Each pivot of a robot's folding legs must drag evenly, with about 0.5 N m, so that a folded leg stays up until a push starts it down; its spring then drives it, and the drag brakes it before the lower stop. This part rubs on the moving link.

- Link: zinc-plated steel with a 10 mm hole, swinging up to 112 deg.
- Fixed bush through it: 9.9 mm across, with two flats 8.8 mm apart. The part must slide along the bush but not turn on it.
- Behind the part, two disc springs, 20 mm across with a 10.2 mm bore, press with their inner edge. At 245 N they are 1.44 mm high together.
- From the fixed boss to the link there are 2.35 mm in all. An error of 0.3 mm changes the force to between 205 and 265 N.
- It runs dry, in workshop dust.
- With eight in each robot, 1,600 are needed a year.

The sliding pair has to run dry without seizing, so I put phosphor bronze against the plated steel link. The springs leave 2.35 - 1.44 = 0.91 mm, and strip of that thickness sets the force without shims.

The hole is 10.2 mm round with two flats 9.0 mm apart. That leaves 0.2 mm over the bush's flats: the washer follows the springs freely but cannot turn. It then slides on the link's face and not at the springs' edges, which would wear and change the drag.

The outside is 15.8 mm. The ring has about 118 mm² of face, so 245 N is a mean pressure of 2.1 MPa.

At 1,600 a year the laser cuts them side by side from strip, which needs no punch, and tumbling removes the burr that would score the plating.

The part in OpenSCAD (millimetres):

```openscad
// Friction washer.

$fn = 96;

PIVOT_D = 10;
BOSS_D = 15.8;
FRICTION_T = 0.91;
BUSH_FLATS = 8.8;  // they keep the bronze washer from turning
FRICTION_PLAY = 0.2;

module friction_washer_blank() {
    difference() {
        circle(d = BOSS_D);
        intersection() {
            circle(d = PIVOT_D + FRICTION_PLAY);
            square([BOSS_D, BUSH_FLATS + FRICTION_PLAY], center = true);
        }
    }
}

linear_extrude(FRICTION_T)
    friction_washer_blank();
```
